Design the hollow screw at the front of a brake piston tool. It has three jobs.

1. It clamps a cross plate, 3.5 mm thick with a 14.5 mm hole, on the front of an aluminium body. The body is tapped M14 x 1.5, 18.5 mm deep. The plate pulls forward with up to 1.7 kN and bends over the screw's head, so the head should support it well out from the axis.
2. It guides an 8 mm push rod, which is fitted from the rear.
3. Its inner end seats a coil spring, 11 mm outside and 8.8 mm inside, at 15.5 mm behind the body's front face.

A 10 mm nut on the rod stops against its front. No more than 6 mm may stand ahead of the plate. An ordinary spanner must undo it. Salt and damp; 20,000 a year.

The spring's seat fixes the shank: 3.5 mm of plate and 15.5 mm of body make 19 mm. Through it runs an 8.2 mm bore for the rod, chamfered at the inner end, where the rod enters.

Strength isn't the problem. At the thread's root, about 12.2 mm across, 63 mm² remain round the bore, and 1.7 kN gives 27 MPa. The head matters more. A hexagon 24 mm across flats supports the plate out to 12 mm from the axis and takes a standard spanner. It is 4 mm high, inside the 6 mm allowed.

Turning it from 24 mm hexagon bar would waste most of the bar, so it is cold headed in C10C and the thread is rolled. Then the bore is drilled and reamed. The first 2.5 mm under the head lie inside the plate and need no thread, and a 1 mm chamfer at the tip starts the thread. Zinc plating protects it.

The model, in CadQuery:

```python
"""Retainer. A hollow screw: the head bears on z = 0, the bore guides the rod and the tip seats the return spring."""

import cadquery as cq
from math import cos, radians, tan

ROD_BORE, BORE_LEAD = 8.2, 0.5  # chamfered where the rod enters
NECK_R = 0.5
HEX_AF = 24
HEX_H = 4
HEX_LAND = 0.2
THREAD_D = 14
SHANK_L = 19
NECK_D = 12.9
NECK_W = 2.5
TIP_CHAMFER = 1


def hexagon(across, height, both):
    """A hexagon on z = 0, its corners turned off at 30 degrees on top, or on both faces."""
    flat, slope = across / 2 - HEX_LAND, tan(radians(30))
    cone = cq.Workplane(obj=cq.Solid.makeCone(flat + height / slope, 0, height + flat * slope))
    part = cq.Workplane("XY").polygon(6, across / cos(radians(30))).extrude(height).intersect(cone)
    if both:
        part = part.intersect(cone.mirror("XY").translate((0, 0, height)))
    return part


neck = cq.Workplane("XY").circle(NECK_D / 2).extrude(-NECK_W)
shank = cq.Workplane("XY", origin=(0, 0, -NECK_W)).circle(THREAD_D / 2).extrude(NECK_W - SHANK_L)

result = (
    hexagon(HEX_AF, HEX_H, both=False)
    .union(neck)
    .edges(cq.selectors.NearestToPointSelector((0, 0, 0)))
    .fillet(NECK_R)
    .union(shank)
    .faces("<Z")
    .edges()
    .chamfer(TIP_CHAMFER)
    .faces("<Z")
    .workplane(origin=(0, 0, -SHANK_L))
    .cskHole(ROD_BORE, ROD_BORE + 2 * BORE_LEAD, 90)
)
```
